Each arm of a small folding aircraft must swing up by itself and stay up. You supply the spring.

The hinge pin is 1.2 mm across, and its axis is the datum. Between the arm's two lugs there are 6.3 mm along the pin. One end of the spring bears on a fixed upright wall, 2.9 mm inboard of the pin, at a point 5.2 mm below it. The other bears under the arm's skin. With the arm open, that point is 3.3 mm outboard and 4.2 mm above the pin. Folding turns the arm down by 86°.

The arm weighs about 3 g, centred 26 mm out, so it needs 0.8 N mm just to stay level. Give at least 4.5 N mm open, to resist bumps, and no more than 11 N mm folded, to spare the latch. Quantity: 400,000 a year, used indoors.

A torsion spring on the pin fits the gap between the lugs and needs no fixing of its own. To keep the torque from doubling over 86°, it needs many turns and a large preload. I take about 12 turns of 0.4 mm wire at 2.3 mm mean diameter, wound 105° when open.

Counting the legs as half a turn, the rate is 210,000 × 0.4⁴/(64 × 2.3 × 12.6) = 2.9 N mm per radian. That gives 5.3 N mm open and 9.7 N mm folded. The folded bending stress is about 1,500 MPa, or 1,800 at the inside of the coil, which calls for hard-drawn spring steel.

The coil is 5.6 mm long, and its 1.9 mm bore leaves room on the pin as folding winds it tighter. The pitch is 0.43 mm, so the turns barely clear each other. Two straight legs, 5.8 and 5.1 mm long, reach the wall and the arm.

The part in build123d (millimetres):

```python
"""Arm spring, drawn as it sits with the arm open, already wound 105°. Coil it to its relaxed shape: 11.8 turns, not the 12.1 drawn."""

import math
from build123d import *

EGG_R, EGG_H, WAIST = 25, 32, 36
WALL = 1.0
DRAFT = 1.0
CAP_Z = 57.7
HINGE_U, HINGE_Z, SWING = 15.3, 56.2, 86
COIL_WIRE = 0.4
COIL_R = 1.15
COIL_PITCH = 0.43
COIL_TURNS = 12
COIL_V = -2.6
COIL_WALL_Z, COIL_ARM_Z = 51, 53.2  # heights from the aircraft's floor, like HINGE_Z, where the legs bear; the arm's is taken with the arm folded
TUB_U = 11.5
BACK_U = TUB_U + WALL
OPENED = Pos(HINGE_U, 0, HINGE_Z) * Rot(0, -SWING, 0) * Pos(-HINGE_U, 0, -HINGE_Z)


def lean(depth, angle=DRAFT):
    return abs(depth) * math.tan(math.radians(angle))


def egg_u(z, inset=0.0, v=0.0):
    """How far out the skin, or a surface `inset` under it, lies at height z and v across."""
    return math.sqrt((EGG_R - inset) ** 2 * (1 - ((z - WAIST) / (EGG_H - inset)) ** 2) - v ** 2)


def polar(r, angle):
    return r * math.cos(math.radians(angle)), r * math.sin(math.radians(angle))


def coil_legs():
    """For the leg on the back wall and the leg under the arm: the angle at which it leaves the coil, and its length."""
    wall_tip = Vector(BACK_U - lean(CAP_Z - COIL_WALL_Z) + COIL_WIRE / 2, 0, COIL_WALL_Z)
    arm_tip = (OPENED * Pos(egg_u(COIL_ARM_Z, WALL + COIL_WIRE / 2, COIL_V + COIL_TURNS * COIL_PITCH + 0.3), 0, COIL_ARM_Z)).position
    legs = []
    for tip, way in ((wall_tip, -1), (arm_tip, 1)):
        u, z = tip.X - HINGE_U, tip.Z - HINGE_Z
        length = math.sqrt(u * u + z * z - COIL_R ** 2)
        legs.append((math.degrees(math.atan2(z, u) + way * math.atan2(length, COIL_R)) % 360, length))
    return legs


def coil_path():
    """The centre line of an arm's spring, about the hinge's axis as Y."""
    (start, wall_leg), (end, arm_leg) = coil_legs()
    turns = COIL_TURNS + (start - end) / 360
    across = Plane(origin=(0, COIL_V, 0), x_dir=(polar(1, start)[0], 0, polar(1, start)[1]), z_dir=(0, 1, 0))
    coil = across * Edge.make_helix(COIL_PITCH, turns * COIL_PITCH, COIL_R)
    return [Edge.make_line(coil @ 0 - (coil % 0) * wall_leg, coil @ 0), coil, Edge.make_line(coil @ 1, coil @ 1 + (coil % 1) * arm_leg)]


edges = coil_path()
with BuildPart() as spring:
    with BuildSketch(Plane(edges[0] @ 0, z_dir=edges[0] % 0)):
        Circle(COIL_WIRE / 2)
    sweep(path=Wire(edges))

result = spring.part
```
